Inside a robot's forearm this shaft takes up to 8 N·m at 3,300 rpm to a bevel gear at the wrist, and a second shaft, 12 mm thick and turning at 4,800 rpm, must run through it and be steadied by it. Distances count back from the wrist centre: the gear has a 25 mm bore with an 8 mm keyway and sits from 34 to 55.5 mm; ball bearings of 25 mm bore sit from 56 to 80 mm and from 566 to 578 mm; a loose sleeve with 29 spline teeth of module 0.8 takes hold of the last 12 mm, up to 602 mm. The inner shaft's needle bearings, 16 mm outside, belong near both ends; everything runs in grease, and 1,500 are made a year.

The inner shaft sets the form: a tube with a 14 mm bore, turned at its ends on drawn 42CrMo4. It is 28 mm outside between the bearings, which gives them shoulders. Torque hardly matters, since even the 21 mm neck behind the spline sees only about 7 MPa.

Whirl matters more. The tube's own limit over 486 mm is about 16,000 rpm. The 12 mm inner shaft, held only by needle bearings 548 mm apart, would whirl at about 4,900 rpm, right at its running speed. Seats for two bronze bushes are therefore reamed 120 mm in from each end, which cuts its free length to 332 mm. Behind each mouth the bore is relieved to 15.5 mm, so a bush is pressed only over its own seat.

The spline's tips measure 24.8 mm, so the rear bearing passes over them. Journals and needle seats are ground.

CAD program (CadQuery, mm):

```python
"""Bend shaft."""

import math
import cadquery as cq

SPLINE_PLAY = 0.03


def polar(r, angle):
    return r * math.cos(math.radians(angle)), r * math.sin(math.radians(angle))


DOWEL_PRESS = 0.02
CUP_PRESS = 0.03
P9 = 0.02
K5 = 0.01
REAMING = 0.2
KEY_SHAFT, KEY_W, KEY_H, KEY_SUNK, KEY_LENGTH = 25, 8, 5, 3.1, 16  # DIN 6885 A
NEEDLE_CUP_OUTSIDE = 16
SHIM = 0.5
STEADY_BUSH_WIDTH = 16
MITRE_FRONT, MITRE_BACK = 34, 55.5  # front, back: from the apex


def tip_d(module, teeth):
    return module * (teeth + 2)


SHAFT_BEARING_WIDTH = 12
HEAD_BEARINGS = MITRE_BACK + SHIM, MITRE_BACK + SHIM + 2 * SHAFT_BEARING_WIDTH  # from and to, behind the wrist centre
BEND_START = 30
BEND_TAIL = 602
SPLINE_MODULE, SPLINE_TEETH = 0.8, 29
SPLINE_START = BEND_TAIL - 12
SPLINE_D = tip_d(SPLINE_MODULE, SPLINE_TEETH)
BEND_NECK_D = 21
BEND_NECK = 9
BEND_SHOULDER = SPLINE_START - BEND_NECK  # each sleeve floats between two shoulders
WEB_BEARING_Z = 566
CUP_SEAT, SEALED_SEAT = NEEDLE_CUP_OUTSIDE - CUP_PRESS, 14  # at the splines a seal stands before the cup

# (diameter, z) corners
OUTSIDE = [(25 + K5, BEND_START), (25 + K5, HEAD_BEARINGS[1]), (28, HEAD_BEARINGS[1]), (28, WEB_BEARING_Z),
           (25 + K5, WEB_BEARING_Z), (25 + K5, BEND_SHOULDER),
           (SPLINE_D, SPLINE_START), (SPLINE_D, BEND_TAIL)]
INSIDE = [(CUP_SEAT, BEND_START), (CUP_SEAT, 40.5), (14, 40.5), (14, BEND_TAIL - SEALED_SEAT),
          (CUP_SEAT, BEND_TAIL - SEALED_SEAT), (CUP_SEAT, BEND_TAIL)]
# (diameter, z, width)
GROOVES = [(23.9, 32.2, 1.3), (23.9, WEB_BEARING_Z + SHAFT_BEARING_WIDTH, 1.3), (BEND_NECK_D, BEND_SHOULDER, BEND_NECK)]
EDGE = 0.3
STEADY_DEPTH = 120  # from each end
STEADY_BORES = {"drill": (15 - REAMING, STEADY_DEPTH + 1), "relief": (15.5, STEADY_DEPTH - STEADY_BUSH_WIDTH), "seat": (15, STEADY_DEPTH)}  # from each end: diameter, depth
BEND_KEY_Z = (MITRE_FRONT + MITRE_BACK) / 2


def broken(points, edge):
    """A closed, anticlockwise run of corners, with its square outside corners chamfered."""
    out = []
    for before, here, after in zip(points[-1:] + points[:-1], points, points[1:] + points[:1]):
        a = (cq.Vector(*here) - cq.Vector(*before)).normalized()
        b = (cq.Vector(*after) - cq.Vector(*here)).normalized()
        if a.cross(b).z > 0.9:
            out += [(here[0] - a.x * edge, here[1] - a.y * edge), (here[0] + b.x * edge, here[1] + b.y * edge)]
        else:
            out.append(here)
    return out


def flank(module, teeth, backlash):
    """(radius, half angle of the tooth) from root to tip of a 20 degree involute."""
    pitch_r, pressure = module * teeth / 2, math.radians(20)
    points = []
    for height, flare in ((-1.25, 0.16), (-1, 0.03), (-0.6, 0), (-0.2, 0), (0.2, 0), (0.6, 0), (1, 0)):
        r = pitch_r + height * module
        roll = math.acos(min(1, pitch_r * math.cos(pressure) / r))
        half = (math.pi * module / 2 - backlash) / (2 * pitch_r) + math.tan(pressure) - pressure - math.tan(roll) + roll
        points.append((r, math.degrees(half + flare * module / r)))
    return points


def tooth_gaps(module, teeth, start, end, backlash):
    side, step = flank(module, teeth, backlash), 360 / teeth
    left, right = [polar(r, a) for r, a in side], [polar(r, step - a) for r, a in side]
    mouth = polar(side[-1][0] + module, step / 2)
    gap = (
        cq.Workplane("XY", origin=(0, 0, start))
        .moveTo(*left[0])
        .spline(left[1:], includeCurrent=True)
        .lineTo(*mouth)
        .lineTo(*right[-1])
        .spline(right[-2::-1], includeCurrent=True)
        .close()
        .extrude(end - start)
        .val()
    )
    return cq.Workplane("XY").polarArray(0, 0, 360, teeth).eachpoint(lambda loc: gap.moved(loc))


# turned body
half_section = broken([(d / 2, z) for d, z in OUTSIDE + INSIDE[::-1]], EDGE)
shaft = cq.Workplane("XZ").polyline(half_section).close().revolve(360, (0, 0, 0), (0, 1, 0))
for d, z, width in GROOVES:
    shaft = shaft.cut(cq.Workplane("XY", origin=(0, 0, z)).circle(d / 2 + 3).circle(d / 2).extrude(width))

# keyseat
key_floor = cq.Plane(origin=(KEY_SHAFT / 2 - KEY_SUNK, 0, BEND_KEY_Z), xDir=(0, 0, 1), normal=(1, 0, 0))
shaft = shaft.cut(cq.Workplane(key_floor).slot2D(KEY_LENGTH, KEY_W - P9).extrude(KEY_H))

# spline
shaft = shaft.cut(tooth_gaps(SPLINE_MODULE, SPLINE_TEETH, SPLINE_START, BEND_TAIL, SPLINE_PLAY))

# steady bores
for mouth, way in ((BEND_START, 1), (BEND_TAIL, -1)):
    for d, depth in STEADY_BORES.values():
        shaft = shaft.cut(cq.Workplane("XY", origin=(0, 0, mouth)).circle(d / 2).extrude(way * depth))

result = shaft
```
